Design the cover that holds a drone's data-radio antenna below a rear arm.

The origin is the motor's axis where it crosses the arm's axis. Distances run inboard along the arm, and down.

- The arm is a 32.4 mm round plastic neck up to 62 mm inboard, then a bare 28 mm aluminium tube. The tube runs on inside the neck, to 32 mm from the motor's axis.
- Within about 35 mm of the motor's axis the neck widens into the motor's pod, 62 mm across, whose aluminium lid lies 17 mm down.
- The antenna's lead leaves the neck's underside at 50 mm, through a bush with a 7.4 mm flange.
- The antenna is a stiff adhesive strip, 76 x 4 x 1 mm. It hangs roughly upright, at least 10 mm clear of the aluminium, behind a material that passes 1.4 GHz.
- The cover leans 10° sideways about the arm's axis; the lead's hole does not.
- Airflow up to 23 m/s from any side, rain, sun, -15 to 45 °C.
- No screws into neck or tube.
- 1,000 a year.

Radio waves rule out metal, and sunlight favours ASA. It is injection moulded as a hollow fin with walls of 1.5 to 1.7 mm, and about 3 mm on the inboard side.

The strip sets the height. With its upper end about 27 mm below the arm's axis and its lower end near the tip, the fin reaches 108 mm down. It tapers from 36 x 18 mm at the root to 18 x 13 mm at the tip, which lets the core draw out. The wall nearer the motor is almost upright and carries the strip.

Sideways air at 23 m/s gives about 320 Pa x 0.0024 m² x 1.2 = 0.9 N, so glue can hold it. The foot is a saddle that follows both the neck and the thinner tube, giving a bond all round. Because both are round, the same foot can be set at the 10° lean, and the wide root still covers the lead's hole. A 3 mm hole in the tip drains condensation.

CAD program (build123d, mm):

```python
"""Antenna fin."""

import math
from functools import cache
from build123d import *

DRAFT = 1  # outer faces of mouldings
CORE_DRAFT = 0.6  # bores, ribs and bosses
ARM_D = 28
NECK_D = 32.4
NECK_END = 62
GLUE_GAP = 0.1
SADDLE_FOOT = 11
SADDLE_TOP = 20.8
FIN_ROOT = (-74, -38, 18)
FIN_TIP = (-57, -39, 13)
FIN_H = 108
FIN_WALL = 1.5
FIN_FOOT, FIN_DRAIN = 9, 3  # its foot wraps neck and tube, and is bonded all round; the tip has a drain hole


def tan(degrees):
    return math.tan(math.radians(degrees))


def grid(centre, pitch):
    return [(centre[0] + i * pitch[0] / 2, centre[1] + j * pitch[1] / 2) for i in (-1, 1) for j in (-1, 1)]


def rounded(corners, z=0):
    """A face through corners (x, y, radius)."""
    points, ends = [Vector(x, y, z) for x, y, _ in corners], []
    for k, (point, (*_, radius)) in enumerate(zip(points, corners)):
        back, on = (points[k - 1] - point).normalized(), (points[(k + 1) % len(points)] - point).normalized()
        half = math.acos(back.dot(on)) / 2
        run = radius / math.tan(half)
        ends.append((point + back * run, point + (back + on).normalized() * (radius / math.sin(half) - radius), point + on * run))
    arcs = [Edge.make_three_point_arc(*end) for end in ends if (end[0] - end[2]).length > 1e-6]
    lines = [Edge.make_line(ends[k - 1][2], end[0]) for k, end in enumerate(ends) if (ends[k - 1][2] - end[0]).length > 1e-6]
    return Face(Wire(arcs + lines))


def rib(size, height, at, draft=CORE_DRAFT):
    """A drafted block, of that size at its root; a negative height points to -z."""
    less = 2 * abs(height) * tan(draft)
    wires = [Wire.make_polygon([(x, y, at[2] + rise) for x, y in (corners[0], corners[2], corners[3], corners[1])])
             for rise, corners in ((0, grid(at, size)), (height, grid(at, (size[0] - less, size[1] - less))))]
    return Solid.make_loft(wires, ruled=True)


def turned(points, axis=Axis.X):
    """A body of revolution about X or Y from points (along, radius)."""
    corners = [(a, 0, r) if axis == Axis.X else (0, a, r) for a, r in points]
    return Solid.revolve(Face(Wire.make_polygon(corners)), 360, axis)


def neck_seat():
    """What a saddle sits on: the pod's neck, and the bare tube inboard of it."""
    return turned([(-90, 0), (-90, ARM_D / 2 + GLUE_GAP), (-NECK_END - 0.3, ARM_D / 2 + GLUE_GAP), (-NECK_END - 0.3, NECK_D / 2 + 0.05), (0, NECK_D / 2 + 0.05), (0, 0)])


def fin_body(wall=0):
    wires = []
    for z, (start, end, wide) in ((SADDLE_TOP - 3 - 7 * bool(wall), FIN_ROOT), (FIN_H - wall, FIN_TIP)):
        start, end, half = start + wall * 1.6, end - wall, wide / 2 - wall
        wires.append(rounded([(start, -half, 3), (end, -half, 3), (end, half, 3), (start, half, 3)], z).outer_wire())
    return Solid.make_loft(wires, ruled=True)


@cache
def make_antenna_fin():
    """The origin is the motor's axis where it crosses the arm's; inboard is -x and down is +z. Drawn without its 10 degree lean."""
    start, end, wide = FIN_ROOT
    middle, saddle = (start + end) / 2, NECK_D / 2 + FIN_WALL
    with BuildPart() as fin:
        add(fin_body())
        fillet(fin.edges().group_by(Axis.Z)[-1], 1.4)
        add(rib((end - start + 1, wide + 1), SADDLE_TOP - 3 - (SADDLE_FOOT + 2), (middle, 0, SADDLE_FOOT + 2), DRAFT))
        add(rib((end - start + 1.4, 2 * saddle), saddle - FIN_FOOT, (middle, 0, FIN_FOOT), DRAFT) & turned([(start - 2, 0), (start - 2, saddle), (end + 2, saddle), (end + 2, 0)]))
        add([neck_seat(), fin_body(FIN_WALL)], mode=Mode.SUBTRACT)
        with Locations(((FIN_TIP[0] + FIN_TIP[1]) / 2, 0, FIN_H)):
            Hole(FIN_DRAIN / 2, 2 * FIN_WALL)
    return fin.part


result = make_antenna_fin()
```
